- Finger lever that latches a wheelchair footrest. Datum: pivot axis at the top of a fixed bush 10.5 mm long; x back along the lever at rest, y to the post, depths downward.
- An M5 screw through the bush carries it.
- It holds an upright latch bar at (29.5, 2.5): 5.5 mm, stepped to 4.6 mm at the bottom. A catch 4 to 9 mm down must reach the bar.
- A 3 mm plate, 1 to 4 mm down, stops it: at rest by an edge at y = −7, x = 10 to 16, with a second edge at y = −5.5, x = 18 to 25; after 17° by an edge at x = −21.2, y = −0.85, which meets the point of the lever that lies at x = −20, y = −7 at rest.
- A spring leg pushes toward −y at x = −17, with 0.37 to 0.69 Nm.
- Post: 22 mm, centre (25.2, 21.25). The finger works behind it, pushing toward −y: 5 to 20 N, 22 mm at most.
- Knock: 100 N on the bar. Outdoors. 30,000 a year.

The bar needs support on both sides of the catch, so the lever is a channel round plate and bush. It is 10.8 mm inside, which leaves 0.3 mm of end play on the bush. At 1.5 mm thick, S355 comes off a progressive die and is then zinc plated.

The web's inner face lies at y = −7, where it meets the plate's whole 3 mm edge at rest; its tail meets the other stop. A small bridge lanced 1.3 mm inward stands 0.2 mm off the second edge as a back-up.

The upper flange runs on behind the post and turns up into a paddle about 22 mm high. Its face at y = 10 clears the post by 0.25 mm. It reaches 63 mm from the pivot. Past the post, from about 40 mm out, the finger needs 0.69 Nm / 40 mm = 17 N at most, and 6 N at the tip at rest. The tip moves 19 mm.

The bar's holes are 5.7 and 4.8 mm, so it goes in from above and its step stands on the lower flange.

CAD program (OpenSCAD, mm):

```openscad
// Latch lever. z = 0 on its upper face, 1.5 mm above the top of the bush; z points up.

$fn = 96;

EPS = 0.01;
PLATE_T = 3;
PIVOT_HOLE = 5.2;
LEVER_T = 1.5;
LEVER_R = 1.2;
WEB_Y = -8.5;
WEB_FROM = -21;
WEB_TO = 26.5;
PADDLE_Y = 10;
PADDLE_FROM = 8;
PADDLE_TO = 58.5;
BRIDGE_AT = 21.8;
BRIDGE_L = 7.2;
BRIDGE_W = 5;
BRIDGE_H = 1.3;
PIN_AT = [29.5, 2.5];
PIN_D = 5.5;
PIN_TAIL_D = 4.6;
PIN_PLAY = 0.2;
BUSH_PROUD = 1;
ARBOR_L = 6.5;
END_PLAY = 0.3;
BUSH_L = BUSH_PROUD + PLATE_T + ARBOR_L;
LEVER_H = BUSH_L + END_PLAY + 2 * LEVER_T;
LEVER_BEND = LEVER_R + LEVER_T;
// where the bends leave the flanges
WEB_EDGE = WEB_Y + LEVER_BEND;
PADDLE_EDGE = PADDLE_Y - LEVER_BEND;
WEB_INSIDE = WEB_Y + LEVER_T;

// corners are [x, y] or [x, y, radius]
WEB_RELIEF = [[WEB_TO, WEB_EDGE], [WEB_TO, WEB_EDGE + 1, 0.8]];
LEVER_TAIL = [[-24, 2, 1.5], [WEB_FROM, WEB_EDGE]];
LOWER_FLANGE = [each WEB_RELIEF, [35, -3.5, 5], [35, 8.5, 5.5], [12, 6.8, 20], each LEVER_TAIL];
UPPER_FLANGE_NOSE = [
    each WEB_RELIEF, [32, WEB_EDGE + 1, 3], [36, 2.5, 10], [PADDLE_TO, 2.5, 1.5], [PADDLE_TO, PADDLE_EDGE]
];
UPPER_FLANGE_TAIL = [
    [PADDLE_FROM, PADDLE_EDGE], [PADDLE_FROM, PADDLE_EDGE - 1, 0.8], [-3, 6, 20], each LEVER_TAIL
];
PADDLE = [
    [PADDLE_TO, LEVER_R], [PADDLE_TO, 2.5, 2], [66, 20.5, 7],
    [39, 22, 12], [PADDLE_FROM, 3.5, 2], [PADDLE_FROM, LEVER_R]
]; // x, z

function xy(c) = [c[0], c[1]];
function unit(v) = v / norm(v);

// points of the arc that rounds corner p, between the directions u (back) and v (onward)
function fillet(p, u, v, r) =
    let (
        half = acos(u * v) / 2,
        centre = p + unit(u + v) * r / sin(half),
        side = sign(cross(v, u)),
        turn = 180 - 2 * half,
        start = atan2(-u[1], -u[0]) - 90 * side,
        steps = max(2, ceil($fn * turn / 360))
    )
    [for (i = [0 : steps]) let (a = start + side * turn * i / steps) centre + r * [cos(a), sin(a)]];

module outline(corners) {
    n = len(corners);
    polygon([
        for (i = [0 : n - 1])
            let (
                c = corners[i],
                p = xy(c),
                before = xy(corners[(i + n - 1) % n]),
                after = xy(corners[(i + 1) % n])
            )
            each (len(c) > 2 ? fillet(p, unit(before - p), unit(after - p), c[2]) : [p])
    ]);
}

module bridge(y) {
    translate([BRIDGE_AT, y, -LEVER_H / 2])
        linear_extrude(BRIDGE_W, center = true)
            polygon([
                [-BRIDGE_L / 2, -EPS],
                [BRIDGE_L / 2, -EPS],
                [BRIDGE_L / 2, 0],
                [BRIDGE_L / 2 - BRIDGE_H, BRIDGE_H],
                [-BRIDGE_L / 2 + BRIDGE_H, BRIDGE_H],
                [-BRIDGE_L / 2, 0]
            ]);
}

// a y, z profile drawn out along x
module along_x(from, to) {
    translate([from, 0, 0])
        rotate([90, 0, 90])
            linear_extrude(to - from)
                children();
}

// the web and its two bends
module web() {
    along_x(WEB_FROM, WEB_TO)
        outline([
            [WEB_EDGE + EPS, -LEVER_H],
            [WEB_Y, -LEVER_H, LEVER_BEND],
            [WEB_Y, 0, LEVER_BEND],
            [WEB_EDGE + EPS, 0],
            [WEB_EDGE + EPS, -LEVER_T],
            [WEB_INSIDE, -LEVER_T, LEVER_R],
            [WEB_INSIDE, LEVER_T - LEVER_H, LEVER_R],
            [WEB_EDGE + EPS, LEVER_T - LEVER_H]
        ]);
}

// z is the upper face
module flange(z, corners, pin) {
    translate([0, 0, z - LEVER_T])
        linear_extrude(LEVER_T)
            difference() {
                outline(corners);
                circle(d = PIVOT_HOLE);
                translate(PIN_AT)
                    circle(d = pin + PIN_PLAY);
            }
}

module paddle_bend() {
    along_x(PADDLE_FROM, PADDLE_TO)
        outline([
            [PADDLE_EDGE - EPS, -LEVER_T],
            [PADDLE_Y, -LEVER_T, LEVER_BEND],
            [PADDLE_Y, LEVER_R + EPS],
            [PADDLE_Y - LEVER_T, LEVER_R + EPS],
            [PADDLE_Y - LEVER_T, 0, LEVER_R],
            [PADDLE_EDGE - EPS, 0]
        ]);
}

module paddle() {
    translate([0, PADDLE_Y, 0])
        rotate([90, 0, 0])
            linear_extrude(LEVER_T)
                outline(PADDLE);
}

module lever() {
    difference() {
        union() {
            web();
            flange(0, concat(UPPER_FLANGE_NOSE, UPPER_FLANGE_TAIL), PIN_D);
            flange(LEVER_T - LEVER_H, LOWER_FLANGE, PIN_TAIL_D);
            paddle_bend();
            paddle();
            // a bridge lanced inward backs up the return stop
            bridge(WEB_INSIDE);
        }
        bridge(WEB_Y);
    }
}

lever();
```
